Inside a wall lamp's housing, a loop of 5 mm mains cord slides about as the lamp's reach is changed. It lies over a steel shelf, and below the shelf a stop pin swings. The shelf has a 23 mm hole on the pivot axis, 39 mm from the wall, with a 13.4 mm slot from there to its back edge. We need a part that shuts this opening and gives the cord a smooth floor.

It goes in through the housing's open back after the pivot leg is in place. The leg ends 0.5 mm below the shelf's top face. The shelf has two M3 tapped holes, 14 mm from the wall and 15 mm either side of centre.

The shell's inside is 46 mm either side of centre up to 12.5 mm out, then a half round of 46 mm radius. A bracket covers the first 2 mm from the wall. The load is only the cord's. Dry, warm, 300 a year.

A flat sheet does the job. It lies next to mains cord, so I choose flame-retardant polycarbonate, 1 mm thick and cut on a router. It needs no bends, and the cord's weight hardly loads it.

The outline repeats the shell's D shape 1 mm smaller all round, so it slides in from the back without scraping the paint, and the gap is far too narrow for a 5 mm cord. The back edge stops 6 mm from the wall, 4 mm clear of the bracket. There is no opening over the pivot, because the leg ends below the shelf's face.

Two 3.4 mm holes take the M3 screws with 0.4 mm of play, enough to line up by hand inside the housing.

The model, in FreeCAD:

```python
"""Shelf cover."""

import FreeCAD as App
import Part
from FreeCAD import Vector

HOUSING_DEPTH = 60
SHELL_T = 1.5
HOUSING_W, WALL_GAP = 95, 1  # the housing's rim stands clear of the wall
NOSE_X = HOUSING_DEPTH - HOUSING_W / 2
SCREW_X = 14
SCREW_Y = 15
SHELF_COVER_T = 1
SHELF_COVER_X = 6
SHELL_GAP = 1
SMALL_HOLE_D = 3.4
SCREW_SPOTS = [(SCREW_X, side * SCREW_Y) for side in (-1, 1)]


def d_plan(inset, back=WALL_GAP):
    """The housing's D-shaped plan."""
    r = HOUSING_W / 2 - inset
    straight = Part.makePolygon(
        [
            Vector(NOSE_X, r, 0),
            Vector(back, r, 0),
            Vector(back, -r, 0),
            Vector(NOSE_X, -r, 0),
        ]
    )
    nose = Part.Arc(
        Vector(NOSE_X, -r, 0), Vector(NOSE_X + r, 0, 0), Vector(NOSE_X, r, 0)
    ).toShape()
    return Part.Face(Part.Wire(straight.Edges + [nose]))


cover = d_plan(SHELL_T + SHELL_GAP, SHELF_COVER_X).extrude(Vector(0, 0, SHELF_COVER_T))
for x, y in SCREW_SPOTS:
    cover = cover.cut(
        Part.makeCylinder(SMALL_HOLE_D / 2, SHELF_COVER_T, Vector(x, y, 0))
    )

result = cover
Part.show(result)
```
